Inside a small camera quadcopter, a video recorder board has to be held down on the flat floor of the belly. This job is the piece between the two.

The board is 17 x 28.5 mm and weighs 2.7 g with its memory card; its underside has low solder joints. Taking the board's centre as datum, the floor below is flat for 6.5 mm to either side and along the board's whole length. The gap must be 1.0 mm, because the card has to meet its slot in the hull.

Ribs round the board's edges take the push when a card goes in, so only lifting loads are left. Allow for a knock of 300 g. The shell is ABS, and the belly gets warm in flight. The board is pressed in from above, once. 100,000 a year.

A 300 g knock on 2.7 g lifts with 0.0027 x 9.81 x 300 = 7.9 N. Screws would need bosses and holes that a bought board may not have, so I use double-sided foam tape, 1 mm thick. It sets the gap, sinks over the solder joints and insulates them from one another.

The piece is 12 x 22 mm. That is about 262 mm², so the knock pulls at 30 kPa, a light load for such tape; the hold when warm should still be checked. At 12 mm it stays on the flat part of the floor, with 0.5 mm to spare on each side. It also ends 2.5 mm inside the board's long edges and 3.25 mm inside its short ones, so no sticky edge shows when the board is pressed in a little off centre.

The corners have R1.5, which makes the liner easier to peel without lifting a point. It is cut on a steel-rule die.

The part in CadQuery (millimetres):

```python
"""Recorder tape."""

import cadquery as cq

TAPE = (12, 22, 1)
FOAM_CORNER = 1.5
size = TAPE

result = (
    cq.Workplane("XY")
    .box(size[0], size[1], size[2], centered=(True, True, False))
    .edges("|Z")
    .fillet(FOAM_CORNER)
)
```
